Datum: middle of the fold on the pole's axis; x toward the handle, z toward the fold's inside, in mm.

- Job: the rear half of a folding pole's hinge.
- Tube: starts at x = 17.5; bore 12 square, R2; aluminium wall 1 thick, which can be dented after fitting.
- Link: 6.4 wide, on a 3 × 12 pin at x = 6, z = 3.5. The plug turns 90° on it.
- Locking sleeve: slides over the plug to hold the pole straight. Its bore tapers from 15.05 square at x = 0 to 14.3 at x = 17.5, corners R3. Its −z wall has five overlapping 3.2 mm holes, 1.8 apart, centred on x = 8.5. The plug must click into whichever lies nearest and let go by hand.
- A 1.5 mm cord runs on the axis.
- The opposite plug starts at x = −0.4.
- Loads: 4 N·m of bending; 316 N of thrust along the pole.
- 200,000 a year.

One piece has to be a hinge, a wedge and a spring. Injection-moulded PA6-GF30 is stiff enough for the first two and still bends far enough for the third.

- **Knuckle:** it follows the sleeve's taper, with its flats set back so that only the four corners bear. It starts at x = 0.4, clear of the opposite plug.
- **Shank:** 38 mm long. Its corners follow a 12.06 mm square, tight in the bore. Two round holes take dimples pressed into the tube.
- **Hinge:** a 6.6 mm slot for the link, whose floor and end wall stop the fold, and a 3.2 mm running hole for the pin, blind at one end.
- **Tongue:** 4 mm wide, 2.35 mm thick and 24 mm from root to pip. The pip is 1.3 mm high; the sleeve holds the tongue bent by 0.4 mm, so 0.9 mm stands in a hole. Bending 1.2 mm to let go strains it 3 × 2.35 × 1.2 / (2 × 24²) = 0.7%.
- **Cord:** the hollow shank funnels it into a closed eye, 2.6 mm wide.

The part in FreeCAD (millimetres):

```python
"""Rear plug."""

from math import radians, sqrt, tan
import FreeCAD as App
import Part
from FreeCAD import Vector

DRAFT, CORE_DRAFT, PLAY, TIGHT = 1.5, 0.6, 0.2, 0.03
REACH = 40  # how far an open hollow runs on past its piece
TUBE, TUBE_R = 14, 3
TUBE_WALL = 1
BORE, BORE_R = TUBE - 2 * TUBE_WALL, TUBE_R - TUBE_WALL
LEAD_IN = 2
DIMPLE_IN, DIMPLE = 32, (5, 2.6, 0.9)  # across the rim, across the floor, deep
PIN = 3
PIN_RUN = PIN + PLAY
LINK_PITCH = 12
PIN_Z = 3.5
LINK_EYE = 3.5
LINK_WIDE = 6.4
TUBE_X, PLUG_SHANK, PLUG_CORE, FUNNEL_X, CORD_EYE, RELIEF = 17.5, 38, 7, 15, 2.6, 0.3
HINGE_PIN_LENGTH = 12
TONGUE_ROOT = 32.5
TONGUE_WIDE, TONGUE_ROOM, SLIT, SLIT_R = 4, 1.5, 1, 2.4
PIP_X, PIP_HIGH = 8.5, 1.3
KNUCKLE_GAP = 0.8  # between the plugs' noses, which carry their gates' vestiges on opposite cheeks
PIN_X, FLOOR = LINK_PITCH / 2, -PLUG_CORE / 2
SLEEVE_LENGTH = 36
SLEEVE_BORE = TUBE + RELIEF
TAPER = 1.2


def square(x, size, radius):
    """Flat faces and round corners, drafted both ways from the parting. A fullness of 0.55 is round."""
    half = size / 2
    flat = half - half * tan(radians(DRAFT))
    edges, last = [], Vector(x, -half, 0)
    for side in (1, -1):
        points = [
            Vector(x, -side * half, 0),
            Vector(x, -side * flat, side * half),
            Vector(x, side * flat, side * half),
            Vector(x, side * half, 0),
        ]
        for before, corner, after in zip(points, points[1:], points[2:]):
            a, b = [corner + (p - corner).normalize() * radius for p in (before, after)]
            curve = Part.BezierCurve()
            curve.setPoles([a, a + (corner - a) * 0.55, b + (corner - b) * 0.55, b])
            edges += [Part.makeLine(last, a), curve.toShape()]
            last = b
        edges.append(Part.makeLine(last, points[3]))
        last = points[3]
    return Part.Wire(edges)


def rounded(width, height, radius):
    x, y = width / 2 - radius, height / 2 - radius
    centres = [Vector(x, y, 0), Vector(-x, y, 0), Vector(-x, -y, 0), Vector(x, -y, 0)]
    arcs = [
        Part.makeCircle(radius, centre, Vector(0, 0, 1), 90 * i, 90 * (i + 1))
        for i, centre in enumerate(centres)
    ]
    edges = []
    for arc, after in zip(arcs, arcs[1:] + arcs[:1]):
        edges += [arc, Part.makeLine(arc.valueAt(arc.LastParameter), after.valueAt(after.FirstParameter))]
    return Part.Wire(edges)


def flared(width, height, radius, length):
    """A rounded core that widens upward by its draft."""
    spread = length * tan(radians(CORE_DRAFT))
    far = rounded(width + 2 * spread, height + 2 * spread, radius + spread)
    return Part.makeLoft([rounded(width, height, radius), far.translated(Vector(0, 0, length))], True, True)


def along_x(shape, x):
    """Lays an upright shape along +x, from x on. Its own x turns to y, and its y to z."""
    shape.Placement = App.Placement(Vector(x, 0, 0), App.Rotation(Vector(1, 1, 1), 120))
    return shape


def sleeve_bore(length):
    """A self-holding taper that widens away from the handle. Its corners keep their radius, so they rise 1.4 times as steeply as its flats."""
    near, far = SLEEVE_LENGTH / 2, SLEEVE_LENGTH / 2 - length
    bore = Part.makeLoft(
        [
            rounded(taper_size(far), taper_size(far), TUBE_R),
            rounded(taper_size(near), taper_size(near), TUBE_R).translated(Vector(0, 0, length)),
        ],
        True,
        True,
    )
    return along_x(bore, far)


def taper_size(x):
    return SLEEVE_BORE + (SLEEVE_LENGTH - 2 * x) * tan(radians(TAPER))


def relieved(body, rows):
    """Its flats set back to these sizes, so that it bears on its four corners only."""
    relief = Part.makeLoft([square(x, size, 1) for x, size in rows], True, True)
    return body.common(relief)


def plug_form():
    """From the middle of the fold, toward the handle: a knuckle on the sleeve's taper, and a shank that is tight in the tube."""
    nose, end, lean = KNUCKLE_GAP / 2, TUBE_X + PLUG_SHANK, tan(radians(DRAFT))
    roll = PIN_X - nose - PIN_Z * lean
    section = Part.Face(rounded(BORE + 2 * TIGHT, BORE + 2 * TIGHT, BORE_R + TIGHT))
    shank = along_x(section.extrude(Vector(0, 0, PLUG_SHANK)), TUBE_X)
    # the knuckle rolls past its twin
    arc = Part.Arc(
        Vector(PIN_X, -TUBE, PIN_Z + roll),
        Vector(PIN_X - roll / sqrt(2), -TUBE, PIN_Z + roll / sqrt(2)),
        Vector(PIN_X - roll, -TUBE, PIN_Z),
    )
    lines = Part.makePolygon([
        Vector(PIN_X - roll, -TUBE, PIN_Z),
        Vector(nose, -TUBE, 0),
        Vector(nose + TUBE * lean, -TUBE, -TUBE),
        Vector(-1, -TUBE, -TUBE),
        Vector(-1, -TUBE, PIN_Z + roll),
        Vector(PIN_X, -TUBE, PIN_Z + roll),
    ])
    clearance = Part.Face(Part.Wire([arc.toShape()] + lines.Edges)).extrude(Vector(0, 2 * TUBE, 0))
    lower_dimple = Part.makeCylinder(
        (DIMPLE[0] - RELIEF) / 2, BORE / 2, Vector(TUBE_X + DIMPLE_IN, 0, -BORE / 2)
    )
    return (
        relieved(sleeve_bore(SLEEVE_LENGTH), [(x, taper_size(x) - RELIEF) for x in (0, TUBE_X)])
        .cut(clearance)
        .fuse(relieved(shank, [(TUBE_X, BORE - RELIEF), (end - LEAD_IN, BORE - RELIEF), (end, BORE - LEAD_IN)]))
        .cut(lower_dimple)
    )


def sprung_plug_form():
    """With a sprung tongue on the -z side, as moulded. It presses the knuckle into two corners of the sleeve's bore, should the other
    knuckle wedge first. The tongue bears on a pip, which clicks along the sleeve's slot."""
    face, bore = (RELIEF - BORE) / 2, -taper_size(PIP_X) / 2
    tip, root = PIP_X - TONGUE_WIDE / 2, TONGUE_ROOT
    top, high = TONGUE_WIDE - 2 * PIP_HIGH, PIP_HIGH
    slit = Part.makeBox(
        root - tip + SLIT,
        TONGUE_WIDE + 2 * SLIT,
        TUBE / 2,
        Vector(tip - SLIT, -TONGUE_WIDE / 2 - SLIT, FLOOR + PLAY - TUBE / 2),
    )
    for x, radius in ((tip - SLIT, SLIT_R), (root, SLIT / 2)):
        corners = [
            edge
            for edge in slit.Edges
            if abs(edge.CenterOfMass.x - x) < 1e-6 and abs(edge.tangentAt(edge.FirstParameter).z) > 0.9
        ]
        slit = slit.makeFillet(radius, corners)
    tongue = Part.makeBox(
        root - PIP_X + TONGUE_WIDE / 2, TONGUE_WIDE, FLOOR - face, Vector(PIP_X, -TONGUE_WIDE / 2, face)
    )
    # the pip's round runs on up as the tongue's tip
    pip = Part.makeCylinder(TONGUE_WIDE / 2, FLOOR - bore, Vector(PIP_X, 0, bore)).fuse(
        Part.makeCone(top / 2, TONGUE_WIDE / 2, high, Vector(PIP_X, 0, bore - high))
    )
    return plug_form().cut(slit).fuse(tongue.fuse(pip))


def link_slot():
    """Its floor and its end wall stop the fold."""
    return flared(TUBE, LINK_WIDE + PLAY, 0.2, TUBE).translated(Vector(PIN_X + LINK_EYE - TUBE / 2, 0, FLOOR))


def plug_hollows():
    """The hollow shank, which funnels the cord into a closed eye and leaves the tongue room; the pin's blind hole; the hole for the dimple on the +y side."""
    wall_x, eye_high = PIN_X + LINK_EYE - PLAY, CORD_EYE / 2 - FLOOR
    funnel = Part.makeLoft(
        [
            rounded(CORD_EYE, eye_high, 0.5).translated(Vector(0, FLOOR + eye_high / 2, 0)),
            rounded(PLUG_CORE, PLUG_CORE, 0.5).translated(Vector(0, 0, FUNNEL_X - wall_x)),
        ],
        True,
        True,
    )
    funnel = along_x(funnel, wall_x)
    hollow_shank = along_x(flared(PLUG_CORE, PLUG_CORE, 0.5, 2 * REACH), FUNNEL_X)
    room = Part.makeBox(
        FUNNEL_X - wall_x,
        TONGUE_WIDE + 2 * SLIT,
        TONGUE_ROOM,
        Vector(wall_x, -TONGUE_WIDE / 2 - SLIT, FLOOR),
    )
    pin = Part.makeCylinder(PIN_RUN / 2, REACH, Vector(PIN_X, -HINGE_PIN_LENGTH / 2, PIN_Z), Vector(0, 1, 0))
    upper_dimple = Part.makeCylinder(
        (DIMPLE[0] - RELIEF) / 2, REACH, Vector(TUBE_X + DIMPLE_IN, 0, 0), Vector(0, 1, 0)
    )
    return funnel.fuse(hollow_shank).fuse(room), pin, upper_dimple


knuckle = sprung_plug_form()
for hollow in (link_slot(), *plug_hollows()):
    knuckle = knuckle.cut(hollow)

result = knuckle.removeSplitter()
Part.show(result)
```
